This screw drives the carriage of a hobby router: 210 N either way at 300 rpm, with up to 1.4 N m from the motor. Distances run from the shoulder where its thread begins.

- Nut: Tr 16 x 4, bored 12 mm, with ribs 2.00 wide at the pitch diameter. It winds on from the far end and needs 0.12 mm of axial play.
- Towards the motor: bearings and spacers of 10 mm bore fill 35.9 mm, the last spacer being 5 long. An M8 x 1 locknut, 9.2 high, clamps them at 8 N m, with up to 4.4 kN.
- Then a coupling of 6.35 mm bore. The motor's shaft ends 60 mm from the shoulder.
- Far end: a bearing, 10 mm bore and 8 wide, starts at 880 and is held by a DIN 471 circlip.
- Bearing centres are 899 mm apart.
- The screw must be held from its far end while the locknut is tightened.

We need 20 a year.

Buckling is the first check. The 11.5 mm root over 899 mm, pinned, gives π² × 210,000 × 859 / 899² = 2.2 kN, ten times the thrust. C45 also stands the tightening: in the 6.6 relief it makes up to 129 MPa of pull and 142 MPa of shear.

The bar is threaded and straightened first, then the ends are turned true to the thread, so the journals run with it. The thread groove is 2.12 wide at the pitch diameter, which gives the play.

The drive journal is 9.99 across and 33.5 long. It ends inside the last spacer, so the locknut presses on the spacer and never on a step of the screw. A 6.6 relief follows, then M8 x 1 and an 11 mm stub whose tip is 58 from the shoulder, 2 short of the motor's shaft.

The far journal is also 9.99, so the nut's 12 bore passes over it. An undercut lets the bearing seat. A hexagon socket in the end takes a 5 mm key.

CAD program (FreeCAD, mm):

```python
"""Lead screw, along z from the stub's tip at z = 0; the shoulder that the brief measures from is at z = 58."""

import math
import FreeCAD as App
import Part
from FreeCAD import Vector

LEAD_IN = 0.5  # chamfer of the drive journal's motor end and of the screw's far end
DRILL_POINT = 118
THREAD_D = 16  # the shop has no rolled bar: the bar is threaded and straightened first, and its ends are turned true to the thread
LEAD = 4
THREAD_ANGLE = 30
CREST_GAP = 0.25
BACKLASH = 0.12  # along the axis, off the screw's flanks
THREAD_LENGTH = 880
THREAD_CHAMFER = 1
PITCH_D = THREAD_D - LEAD / 2
ROOT_D = THREAD_D - LEAD - 2 * CREST_GAP
BEARING_BORE = 10
BEARING_WIDTH = 8
RING_WIDTH = 4
SHOULDER_SPACER_LENGTH = 11
LOCK_SPACER_LENGTH = 5
SCREW_SHOULDER = 58  # from the stub's end
STUB_D, STUB_CHAMFER = 6.35, 0.4  # for a clamp coupling of 1/4 inch bore
STUB_LENGTH = 11
LOCK_D = 8
LOCK_CHAMFER = 0.8
LOCK_RELIEF_D, LOCK_RELIEF = 6.6, 2
JOURNAL_D = BEARING_BORE - 0.01  # g6 at both ends: the bearings slide on by hand
FAR_JOURNAL = 12  # shoulder and circlip hold the far bearing, which carries only the screw's weight and comes off for a new nut
KEY_AF, KEY_DEPTH = 5.05, 6  # a 5 mm hexagon key in the far end holds the screw while the locknut is tightened
KEY_PILOT, KEY_PILOT_DEPTH = 5.2, 8
CENTRE_D, CENTRE_ANGLE = 7, 60  # the socket's mouth takes the tailstock
CLIP_GROOVE_D = 9.6
CLIP_GROOVE = 1.1
UNDERCUT_D, UNDERCUT = CLIP_GROOVE_D, CLIP_GROOVE  # lets the far bearing seat on its shoulder
SCREW_JOURNAL = SCREW_SHOULDER - SHOULDER_SPACER_LENGTH - 2 * BEARING_WIDTH - RING_WIDTH - LOCK_SPACER_LENGTH / 2
SCREW_RELIEF = SCREW_JOURNAL - LOCK_RELIEF
SCREW_FAR_SHOULDER = SCREW_SHOULDER + THREAD_LENGTH
SCREW_GROOVE = SCREW_FAR_SHOULDER + BEARING_WIDTH
SCREW_LENGTH = SCREW_FAR_SHOULDER + FAR_JOURNAL


def point_length(d):
    return d / 2 / math.tan(math.radians(DRILL_POINT / 2))


def rims(part, d):
    """The circular edges of that diameter, in order along the axis."""
    circles = [e for e in part.Edges if isinstance(e.Curve, Part.Circle) and abs(2 * e.Curve.Radius - d) < 1e-4]
    return sorted(circles, key=lambda e: e.CenterOfMass.z)


def profile(points):
    """A closed wire in the xz plane."""
    points = [Vector(x, 0, z) for x, z in points]
    return Part.makePolygon(points + points[:1])


def turned(points):
    return Part.Face(profile(points)).revolve(Vector(0, 0, 0), Vector(0, 0, 1), 360)


def drilled_hole(d, depth, mouth_d, mouth_angle=90):
    """A blind hole under z = 0, with its countersink and the drill's point."""
    sink = (mouth_d - d) / 2 / math.tan(math.radians(mouth_angle / 2))
    return turned([(0, 0), (0, -depth - point_length(d)), (d / 2, -depth), (d / 2, -sink), (mouth_d / 2, 0)])


def thread_groove(root_d, open_d, width):
    """One turn of a trapezoidal groove that is so wide at the pitch diameter."""
    def half(d):
        outward = (d - PITCH_D) * math.copysign(1, open_d - root_d)
        return (width + outward * math.tan(math.radians(THREAD_ANGLE / 2))) / 2

    path = Part.Wire(Part.makeHelix(LEAD, LEAD, PITCH_D / 2).Edges)
    section = profile([(root_d / 2, -half(root_d)), (open_d / 2, -half(open_d)), (open_d / 2, half(open_d)), (root_d / 2, half(root_d))])
    return path.makePipeShell([section], True, True)


steps = [(STUB_D, 0, STUB_LENGTH), (LOCK_D, STUB_LENGTH, SCREW_RELIEF), (LOCK_RELIEF_D, SCREW_RELIEF, SCREW_JOURNAL),
         (JOURNAL_D, SCREW_JOURNAL, SCREW_SHOULDER), (THREAD_D, SCREW_SHOULDER, SCREW_FAR_SHOULDER),
         (UNDERCUT_D, SCREW_FAR_SHOULDER, SCREW_FAR_SHOULDER + UNDERCUT), (JOURNAL_D, SCREW_FAR_SHOULDER + UNDERCUT, SCREW_GROOVE),
         (CLIP_GROOVE_D, SCREW_GROOVE, SCREW_GROOVE + CLIP_GROOVE), (JOURNAL_D, SCREW_GROOVE + CLIP_GROOVE, SCREW_LENGTH)]
groove = thread_groove(ROOT_D, THREAD_D + 1, LEAD / 2 + BACKLASH)
pilot = drilled_hole(KEY_PILOT, KEY_PILOT_DEPTH, CENTRE_D, CENTRE_ANGLE)

outline = [(0, 0)]
for d, start, end in steps:
    outline += [(d / 2, start), (d / 2, end)]
outline.append((0, SCREW_LENGTH))
screw = turned(outline)
screw = screw.makeChamfer(STUB_CHAMFER, [rims(screw, STUB_D)[0]])
screw = screw.makeChamfer(LOCK_CHAMFER, [rims(screw, LOCK_D)[0]])
screw = screw.makeChamfer(LEAD_IN, [rims(screw, JOURNAL_D)[0], rims(screw, JOURNAL_D)[-1]])
screw = screw.makeChamfer(THREAD_CHAMFER, rims(screw, THREAD_D))
screw = screw.cut(pilot.translated(Vector(0, 0, SCREW_LENGTH)))

key_r = KEY_AF / 2 / math.cos(math.radians(30))
corners = [Vector(key_r * math.cos(math.radians(60 * i)), key_r * math.sin(math.radians(60 * i)), SCREW_LENGTH) for i in range(6)]
socket = Part.Face(Part.makePolygon(corners + corners[:1])).extrude(Vector(0, 0, -KEY_DEPTH))
screw = screw.cut(socket)

turns = [groove.translated(Vector(0, 0, SCREW_SHOULDER + turn * LEAD)) for turn in range(-1, THREAD_LENGTH // LEAD + 1)]
screw = screw.cut(turns, 1e-4)  # fuzzy, as the turns meet end to end

result = screw
Part.show(result)
```
